A small quadcopter needs a removable guard over the two rotors of each side. One design must serve left and right; 100,000 are needed a year.

Datum: midway between the two rotor axes, x outboard, z up from the floor. The axes stand at y = ±37.

- Blades, 62 mm across, reach z = 23; screw heads 3.6 from the axes reach 23.5.
- Each rotor has a fixed ring of 38.3 outside radius, with its top at z = 23.2. The top's outer edge is bevelled, 0.65 wide and 0.8 high.
- The ring's upper wall, 1 mm thick, ends at z = 21.5. Notches 2.4 wide expose that edge from below, at 9° and 109.5° from outboard toward the front, round the front rotor, and mirrored at the rear.
- Two holes, 1.6 across and 2.5 deep, lie at x = 1.5 and 9 on y = 0, in a face at z = 23.2.
- A hand pressing with 5 N must not push the guard into the blades.
- It goes on and off without tools, and weighs as little as possible.

Pressing and clipping call for a stiff, tough plastic, so I mould the cage in glass-filled PA6. It is symmetrical about y = 0; turned by 180° it fits the other side.

Over each rotor, a hoop of 22.8 radius hangs on bars 1.6 wide and 1.8 thick. They follow a dome of 95.4 radius, which puts the hoop's underside at about z = 28.4, over 5 mm clear of the blades. With bars and hoop only 1.4 thick, I estimate 0.9 mm of give per newton at the hoop's weakest spot, on its inboard side, while the nylon is dry (9,500 MPa), but 1.4 mm once it has taken up moisture from the air (6,000 MPa). That is 7 mm at 5 N, and such a hoop could touch the blades. The further 0.4, all of it on top, makes them 2.1 times as stiff, for about 3.4 mm at 5 N; a press test must confirm it. It costs some 0.6 g a cage. Over their last 2 mm the bars slope down to the rim's top, so that no step stands over it.

The rim runs 0.1 outside the ring. Four hooks, 2 wide, reach under the exposed edge, and a 0.4 lip locks behind it until the clip is pressed down. Small seats under three bar ends at each rotor stand on the ring and keep the hooks drawn up. Two 1.5 pegs locate the waist.

The mould parts in the middle of the bars, and its cavity reaches down inside the rim to form the hooks. Beside the hooks, the inner face of tab and rim closes in by 0.2 toward the top, which suits the core below. Over a hook, that would catch the cavity. There the face opens upward instead, from 38.4 radius at the hook to 38.5 at the rim's top.

The part in build123d (millimetres):

```python
"""Cage."""

import math
from functools import cache
from build123d import *

ROTOR_X, ROTOR_Y = 50.5, 37
SEAM_Z = 21.5  # where the ring's upper wall ends
RING_TOP = 23.2
CAGE_TOP, DOME_R, CAGE_T, BAR_W, BAR_BLEND, HOOP_R = 33, 95.4, 1.8, 1.6, 1.6, 22.8
RIM_R, RIM_T, RIM_Z, RIM_TOP, RIM_EDGE, RIM_END = 39.5, 1.1, 21.8, 24.6, 0.6, 123.5
CAGE_BARS = [[(-1.9, -ROTOR_Y), (-1.6, 1), (-20.6, 32.8)], [(22.5, -31.8), (3.6, 0.4), (31, 23.4)]]
CAGE_HUB = [(-1.6, -5), (5.6, -3), (7, -1), (6.5, 2.8), (-3.7, 4.5), (-2.2, 1)]
CAGE_HUB_BAYS = [(2.2, -5, 3.2), (2.1, 8, 6.1), (8, -0.3, 2.7)]  # x, y, radius
BRIDGE_X, BRIDGE_W, BRIDGE_Z, PEGS_X, PEG_D = 47.8, 3.2, 23.5, (52, 59.5), 1.5
CLIP_ANGLES, CLIP_W, CLIP_Z, HOOK_W, HOOK_Z = (9, 109.5), 8, 18.4, 2, 17.9
HOOK_R, LIP_R, LIP_H, CAGE_SEAT_R, PEG_L = 36.4, 37.15, 0.4, 37.2, 2.2  # the hook's lip locks behind the ring's upper wall


def polar(r, angle, centre=(0, 0)):
    return centre[0] + r * math.cos(math.radians(angle)), centre[1] + r * math.sin(math.radians(angle))


def block(x, y, z):
    """A box from ranges along x, y and z."""
    return Solid.make_box(max(x) - min(x), max(y) - min(y), max(z) - min(z), Plane((min(x), min(y), min(z))))


def hole(at, d, z0, z1):
    """An upright cylinder between two heights."""
    return Solid.make_cylinder(d / 2, abs(z1 - z0), Plane((*at, min(z0, z1))))


def prism(points, plane, start, end, radius=0.0):
    """A polygon on a plane, extruded between two offsets from it."""
    with BuildPart() as bar:
        with BuildSketch(plane.offset(start)) as outline:
            Polygon(*points, align=None)
            if radius:
                fillet(outline.vertices(), radius)
        extrude(amount=end - start, dir=plane.z_dir)
    return bar.part.solid()


def turned(profile):
    """A body of revolution about z from its profile (r, z)."""
    with BuildPart() as body:
        with BuildSketch(Plane.XZ):
            Polygon(*profile, align=None)
        revolve(axis=Axis.Z)
    return body.part.solid()


@cache
def make_cage():
    """One cage covers both ducts of a side; the origin lies midway between its rotors."""
    centre, inner = (0, ROTOR_Y), RIM_R - RIM_T
    notch = math.sqrt(inner ** 2 - ROTOR_Y ** 2) + 5.2
    with BuildSketch() as hub:
        Polygon(*CAGE_HUB, align=None)
        for x, y, r in CAGE_HUB_BAYS:
            with Locations((x, y)):
                Circle(r, mode=Mode.SUBTRACT)
    with BuildSketch() as border:  # the rim's room round the outside of the duct, and the bridge over the waist
        with Locations(centre):
            Circle(RIM_R + 2)
            Circle(inner, mode=Mode.SUBTRACT)
        Polygon(centre, *[polar(80, a, centre) for a in (-72, 0, 60, RIM_END)], align=None, mode=Mode.INTERSECT)
        with Locations((CAGE_BARS[0][0][0], 0)):
            Rectangle(notch + 3, BRIDGE_W, align=(Align.MIN, Align.CENTER))
    with BuildSketch() as plan:
        with Locations(centre):
            Circle(HOOP_R + BAR_W / 2)
            Circle(HOOP_R - BAR_W / 2, mode=Mode.SUBTRACT)
        for bar in CAGE_BARS:
            for a, b in zip(bar, bar[1:]):
                run = Vector(*b) - Vector(*a)
                with Locations(Location(Vector(*centre) + Vector(*a) + run / 2, math.degrees(math.atan2(run.Y, run.X)))):
                    Rectangle(run.length + 0.3, BAR_W)
        add(border.sketch)
        Rectangle(100, 20, align=(Align.CENTER, Align.MAX), mode=Mode.SUBTRACT)
        # The bars are blended into hoop, rim and bridge
        reach = lambda v: math.dist((v.X, v.Y), centre)
        fillet([v for v in plan.vertices() if abs(reach(v) - HOOP_R) < BAR_W or (abs(v.Y - BRIDGE_W / 2) < 0.01 and v.X < 0)
                or (abs(reach(v) - inner) < 0.01 and v.Y > BRIDGE_W and v.X > CAGE_BARS[0][2][0])], BAR_BLEND)
        with Locations(centre):
            add(hub.sketch)
    with BuildPart() as half:
        # Dome and rim, cut to the plan
        with BuildSketch(Plane((*centre, 0), x_dir=(-1, 0, 0), z_dir=(0, 1, 0))) as section:
            with Locations((0, CAGE_TOP - DOME_R)):
                Circle(DOME_R)
                Circle(DOME_R - CAGE_T, mode=Mode.SUBTRACT)
            # The bars' ends slope down to the rim's top
            Polygon((0, 0), (inner, 0), (inner, RIM_TOP - 0.05), (0, 2 * RIM_TOP), align=None, mode=Mode.INTERSECT)
            Polygon((inner + 0.1, RIM_Z), (RIM_R, RIM_Z), (RIM_R, RIM_TOP), (inner - 0.2, RIM_TOP), align=None)
            fillet(section.vertices().group_by(Axis.X)[-1].sort_by(Axis.Y)[-1], RIM_EDGE)
        revolve(axis=Axis((*centre, 0), (0, 0, 1)))
        add(block((-9, notch - 0.7), (-9, BRIDGE_W), (0, BRIDGE_Z + 0.05)), mode=Mode.SUBTRACT)
        extrude(plan.sketch, amount=2 * CAGE_TOP, mode=Mode.INTERSECT)
        # A seat under each bar end at the rim stands on the ring, and keeps the hooks drawn up
        ends = [Vector(*end).normalized() * CAGE_SEAT_R + Vector(*centre) for end in (CAGE_BARS[0][2], *CAGE_BARS[1][::2])]
        add([hole((end.X, end.Y), BAR_W - 0.3, RING_TOP, RING_TOP + 1) for end in ends])
        # Clips: a tab with a hook that snaps under the ring's upper wall and locks behind it; pressed down, it lets go
        band = turned([(inner + 0.2, CLIP_Z), (RIM_R - 0.1, CLIP_Z), (RIM_R - 0.03, RIM_Z + 0.3), (inner + 0.14, RIM_Z + 0.3)])
        tab = band & prism([(-CLIP_W / 2, RIM_Z + 0.2), (-CLIP_W / 2, RIM_Z - 1.2), (-HOOK_W, CLIP_Z), (HOOK_W, CLIP_Z),
                            (CLIP_W / 2, RIM_Z - 1.2), (CLIP_W / 2, RIM_Z + 0.2)], Plane.YZ, 30, 45)
        # Over the hook, the rim's inner face is remade to open upward, so that the cavity draws out
        hook = prism([(inner + 0.4, RIM_TOP), (inner + 0.7, SEAM_Z), (inner + 0.7, HOOK_Z), (inner, HOOK_Z), (HOOK_R, SEAM_Z - 0.7),
                      (HOOK_R, SEAM_Z + LIP_H), (LIP_R - 0.05, SEAM_Z + LIP_H), (LIP_R, SEAM_Z), (inner, SEAM_Z),
                      (inner + 0.1, RIM_TOP)], Plane.XZ, -HOOK_W / 2, HOOK_W / 2)
        old_face = block((inner - 1, inner + 0.3), (-HOOK_W / 2, HOOK_W / 2), (SEAM_Z, RIM_TOP + 1))
        with Locations(*[Location((*centre, 0), a) for a in CLIP_ANGLES]):
            add(old_face, mode=Mode.SUBTRACT)
            add([tab, hook])
    with BuildPart() as cage:
        add(half.part)
        mirror(about=Plane.XZ)
        # Bridge over the waist. Two pegs under it locate the cage
        add(block((BRIDGE_X - ROTOR_X, notch + 0.3), (0.1 - BRIDGE_W / 2, BRIDGE_W / 2 - 0.1), (BRIDGE_Z, RIM_TOP - 0.05)))
        for x in PEGS_X:
            tip, neck, top = RING_TOP - PEG_L, RING_TOP + 0.02, BRIDGE_Z + 0.3
            add(turned([(0, tip), (PEG_D / 2 - 0.3, tip), (PEG_D / 2, tip + 0.3), (PEG_D / 2, neck), (PEG_D - 0.2, neck), (PEG_D - 0.2, top),
                        (0, top)]).moved(Location((x - ROTOR_X, 0, 0))))
    return cage.part


result = make_cage()
```
